- Job: carry 200 A through the plastic insulator of a transformer bushing, from a winding lead in oil to a screwed-in insert. Loss 1.5 W at most; 10 kA for 0.17 s.
- Datum: the flat seat that the insert's contact closes on. Plus is toward the oil.
- Insert: 3/8-16 UNC-2A male thread reaching to −14 mm. The insert's threaded bore is 7.8 mm, countersunk at its mouth, and must run right up to the seat.
- Insulator: moulded round the stud from +0.3 to +35.3 mm. A coat of sealing compound on the buried length bonds the two and keeps the oil in. The insulator is 24.5 mm across at the seat end, and needs a plain round land where the mould shuts at each end.
- Lead: lug between two 3/8-16 nuts, at least 22 mm of thread beyond the insulator, ending before +70 mm.
- Loads: 23 N m from the insert, whose thread may carry grease; 900 N pull toward minus.
- Quantity: 200,000 a year.

Loss rules out brass, and grease on the insert's thread rules out ETP copper, so the stud is the copper alloy C18000, aged after heading to a yield of at least 500 MPa. Heading wastes far less of it than turning from 18 mm bar, and the steps fall away from the middle to suit the dies.

The buried barrel is 15 mm across. A plain barrel may turn in the plastic at 23 N m, so a straight knurl of 1 mm pitch, 0.3 mm deep, is rolled on it from +3.3 to +16.3 mm. There 23 N m is 3.1 kN round the barrel; over the 183 mm² that 47 grooves offer, it puts 17 MPa on the plastic, a fraction of what insulator plastics bear. An 18 mm ring at +19.3 to +23.3 mm takes the pull: 900 N over 78 mm² puts 11.6 MPa on the plastic. A 10.5 mm collar stands 1.4 mm out of the insulator as the mould's land.

At the seat, a relief 7.75 mm in diameter and 1.9 mm wide clears the insert's 7.8 mm bore. A recess 11 mm across and 0.6 mm deep leaves a flat contact ring of 72 mm². The relief is the weakest section, 47 mm², and decides the alloy. At a friction of 0.1 on greased thread and seat, 23 N m pulls 16.6 kN; with the twist that makes about 420 MPa, against some 310 MPa for hard ETP copper, which would yield at about 17 N m. The insert's bore leaves no room for a thicker relief. C18000, at 500 MPa, holds to about 27 N m. At 45% of copper's conductivity it loses about 1.4 W at 100 °C, even with the lug at the thread's far end. 10 kA for 0.17 s warms its thread by about 100 °C, far short of softening it.

The lead's thread is 25.8 mm long with its chamfer. Both tips are chamfered for easy starting.

CAD program (CadQuery, mm):

```python
"""Stud, of copper alloy C18000. Z runs toward the oil; the brief's datum, the insert's seat, is at z = 52.7."""

from math import radians, tan
import cadquery as cq

DRAFT = 1
EDGE_R = 0.4
CORNER_R = 1
DATUM_Z = 52.7
THREAD_D, PITCH = 25.4 * 3 / 8, 25.4 / 16
BLANK_D = THREAD_D - 0.65 * PITCH
TIP_CHAMFER, RUN_OUT = 1.1, 1.6
OIL_TIP_Z = 116.8
COLLAR_D, COLLAR_Z = 10.5, 89.4
SOCKET_TIP_Z, CONTACT_R = 38.5, 0.2
RELIEF_D, RELIEF_W, RELIEF_R = 7.75, 1.9, 0.2  # rolled, over the thread's 7.6 root and under the insert's 7.8 bore
RECESS_D, RECESS_DEPTH, RECESS_TAPER = 11, 0.6, 15  # sinks the shoulder's fillet below the contact face
BARREL_D, BARREL_Z = 15, 84
KNURL_Z0, KNURL_Z1 = 56, 69  # takes the torque of insert and nuts
KNURLS, KNURL_DEPTH = 47, 0.3  # straight, 1 mm pitch
ANCHOR_D, ANCHOR_Z0, ANCHOR_Z1 = 18, 72, 76  # takes push and pull
THREADS = [(SOCKET_TIP_Z, DATUM_Z - RELIEF_W), (OIL_TIP_Z, COLLAR_Z + RUN_OUT)]


def lean(height, angle=DRAFT):
    """How far a face at this angle to the axis moves over a height."""
    return height * tan(radians(angle))


def outline(*corners):
    """A half section through corners (r, z), or (r, z, radius) where they are rounded."""
    points = [corner[:2] for corner in corners]
    section = cq.Sketch().polygon(points + points[:1])
    for r, z, radius in (corner for corner in corners if len(corner) == 3):
        section = section.vertices(cq.selectors.NearestToPointSelector((r, z, 0))).fillet(radius).reset()
    return section


barrel_r, anchor_r, collar_r = BARREL_D / 2, ANCHOR_D / 2, COLLAR_D / 2
crest_r, blank_r, tip_r = THREAD_D / 2, BLANK_D / 2, THREAD_D / 2 - TIP_CHAMFER
(_, socket_end), (_, oil_end) = THREADS
recess_z = DATUM_Z + RECESS_DEPTH

section = outline(
    # the insert's thread and its relief
    (0, SOCKET_TIP_Z), (tip_r, SOCKET_TIP_Z), (crest_r, SOCKET_TIP_Z + TIP_CHAMFER), (crest_r, socket_end),
    (RELIEF_D / 2, socket_end, RELIEF_R), (RELIEF_D / 2, DATUM_Z, RELIEF_R),
    # recess in the contact face
    (blank_r, DATUM_Z), (blank_r, recess_z, EDGE_R),
    (RECESS_D / 2 - lean(RECESS_DEPTH, RECESS_TAPER), recess_z, EDGE_R), (RECESS_D / 2, DATUM_Z),
    # the length of the stud that the body is moulded round and bonded to: barrel, anchor and collar
    (barrel_r, DATUM_Z, CONTACT_R), (barrel_r, ANCHOR_Z0, EDGE_R), (anchor_r, ANCHOR_Z0, CORNER_R),
    (anchor_r, ANCHOR_Z1, CORNER_R), (barrel_r, ANCHOR_Z1, EDGE_R), (barrel_r, BARREL_Z, CORNER_R),
    (collar_r, BARREL_Z, CORNER_R), (collar_r, COLLAR_Z, EDGE_R),
    # the lead's thread and its run-out; the lug is clamped between two nuts
    (blank_r, COLLAR_Z, EDGE_R), (blank_r, oil_end), (crest_r, oil_end),
    (crest_r, OIL_TIP_Z - TIP_CHAMFER), (tip_r, OIL_TIP_Z), (0, OIL_TIP_Z),
)

# the knurl's V grooves
grooves = (cq.Workplane("XY", origin=(0, 0, KNURL_Z0)).polarArray(barrel_r, 180 / KNURLS, 360, KNURLS)
           .polygon(4, 2 * KNURL_DEPTH).extrude(KNURL_Z1 - KNURL_Z0))

result = cq.Workplane("XZ").placeSketch(section).revolve(360, (0, 0, 0), (0, 1, 0)).cut(grooves)
```
